Between motor and belt pulley, a scanner's gear train has an intermediate shaft gear that carries one wheel and drives another, both acetal, 4 mm wide, module 0.5 and 20°. It turns on a fixed steel pin of 3.95 mm; from the pin's collar, a retaining ring sits at 14.7 mm, the carried wheel (54 teeth, 7 mm bore) belongs at 0.5 to 4.5 mm, and the driven wheel (60 teeth, 19.5 mm between centres) runs at 10 to 14 mm. The torque is up to 45 mN m at a stall, the speed about 120 rpm, the case dry, and the carried wheel may not creep on its seat; the yearly number is 300.

Centres of 19.5 mm with a 60-tooth wheel leave 18 teeth for this pinion. At a stall its teeth carry 45 / 4.5 = 10 N, little for brass, which also runs well on the steel pin.

Hub, blank and bore are turned in one chucking, so both gears run true, and then the teeth are hobbed. The hub is 7.06 mm across, below the teeth's 7.75 mm root, so the hob can run out over it. It presses 0.06 mm tight into the wheel's bore, on a knurl that still holds when the acetal creeps. A plain hub would hold by friction alone, which fades as the acetal creeps. The knurl has 36 straight grooves, 0.2 mm deep and 3 mm long, from 1 to 4 mm above the collar, so all of it lies inside the wheel's bore. It is rolled before the hub's last cut, which brings its crests to 7.06 mm and true to the bore. At a stall the seat carries 45 / 3.5 = 13 N. Where the acetal stands only 0.03 mm deep in the grooves, that is 13 / (36 x 3 x 0.03) = 4 MPa, little for acetal.

The hub is 4.5 mm long, and the ends of the teeth form the shoulder that sets the carried wheel at its height, 0.5 mm clear of the collar. From there the teeth run 10 mm to the top and cover the driven wheel. The whole gear is 14.5 mm long, which leaves 0.2 mm of end play under the ring. Its 4 mm bore gives 0.05 mm on the pin.

The part in CadQuery (millimetres):

```python
"""Middle pinion."""

from math import acos, cos, degrees, pi, radians, sin, tan
import cadquery as cq


def polar(centre, length, angle):
    return centre[0] + length * cos(radians(angle)), centre[1] + length * sin(radians(angle))


LEAD_IN = 0.4
MODULE = 0.5
PINION_TEETH = 18
BACKLASH = 0.06
GEAR_BORE = 4
GEAR_L = 14.5
HUB_D = 7.06
HUB_L = 4.5
KNURL_Z = 1  # the knurl stays inside the wheel's bore, clear of its lead-ins
KNURL_L = 3
KNURL_GROOVES = 36
KNURL_DEPTH = 0.2


def bore(d, z0, z1):
    """A through bore with a lead-in at each end."""
    r = d / 2
    points = [(0, z0), (r + LEAD_IN, z0), (r, z0 + LEAD_IN), (r, z1 - LEAD_IN), (r + LEAD_IN, z1), (0, z1)]
    return cq.Workplane("XZ").polyline(points).close().revolve(360, (0, 0, 0), (0, 1, 0))


def gear_outline(plane, teeth):
    """Involute teeth of 20 degrees, the first on +x."""
    pitch_r, pressure = MODULE * teeth / 2, radians(20)
    base_r, root_r, tip_r = pitch_r * cos(pressure), pitch_r - 1.25 * MODULE, pitch_r + MODULE

    def half_angle(r):
        a = acos(min(base_r / r, 1))
        return degrees((pi * MODULE / 2 - BACKLASH) / (2 * pitch_r) + tan(pressure) - pressure - tan(a) + a)

    def at(k, r, side):
        return polar((0, 0), r, 360 * k / teeth + side * half_angle(r))

    outline = plane.moveTo(*at(0, root_r, -1))
    for k in range(teeth):
        if k > 0:
            outline = outline.lineTo(*at(k, root_r, -1))
        outline = (
            outline.lineTo(*at(k, base_r, -1))
            .threePointArc(at(k, pitch_r, -1), at(k, tip_r, -1))
            .lineTo(*at(k, tip_r, 1))
            .threePointArc(at(k, pitch_r, 1), at(k, base_r, 1))
            .lineTo(*at(k, root_r, 1))
        )
    return outline.close()


hub = cq.Workplane("XY").circle(HUB_D / 2).extrude(HUB_L).faces("<Z").edges().chamfer(LEAD_IN)

# Straight knurl of 90 degree grooves; its crests keep the hub's diameter
knurl = (
    cq.Workplane("XY")
    .workplane(offset=KNURL_Z)
    .polarArray(HUB_D / 2, 0, 360, KNURL_GROOVES)
    .polygon(4, 2 * KNURL_DEPTH)
    .extrude(KNURL_L)
)

gear = gear_outline(cq.Workplane("XY").workplane(offset=HUB_L), PINION_TEETH).extrude(GEAR_L - HUB_L)

result = hub.cut(knurl).union(gear).cut(bore(GEAR_BORE, 0, GEAR_L))
```
